Behind the foam of a reclining armchair's back, something has to carry the sitter's trunk across an open wooden frame. Six identical pieces share the job, spaced 100 mm apart up the back.

The frame's two side boards are plywood, 18 mm thick, with 446 mm between their inner faces. The pieces cross their front edges. The foam lies directly on them and is recessed for no more than 1.5 mm of thickness.

With the back laid flat the trunk weighs about 600 N, so 100 N on each piece. Under that load it should sag no more than about 20 mm, and it must not slacken over the years. Nothing hard may be felt through the foam. 1,200 a year.

A board would be felt through the foam, and elastic webbing would sag too far and slacken. Woven polyester without stretch stays where it is pulled, so each piece is a strip of it, cut to length with a heated die. The heat fuses the ends; cut cold, they would fray back to the staples and work loose.

Spread over the 446 mm span, 100 N with 20 mm of sag pulls the strip with 100 x 446/(8 x 20) = 280 N. On a section of 50 x 1.5 mm that is under 4 MPa; the anchorage decides, not the cloth.

The strip is therefore 482 mm long, right across both boards, which gives each end the full 18 mm of edge. The 50 mm width leaves room for four staples an end and covers half of each 100 mm pitch, so that the foam bridges only 50 mm.

CAD program (OpenSCAD, mm):

```openscad
// Back web.

$fn = 96;

PLY_THICK = 18;
BACK_SIDE_Y = 223;
WEB_W = 50;
WEB_T = 1.5;
BACK_RAIL_HALF = BACK_SIDE_Y + PLY_THICK;
CORNER_R = 1;

module rounded_rectangle(width, height, r) {
    offset(r = r)
        square([width - 2 * r, height - 2 * r], center = true);
}

linear_extrude(height = WEB_T, center = true)
    rounded_rectangle(2 * BACK_RAIL_HALF, WEB_W, CORNER_R);
```
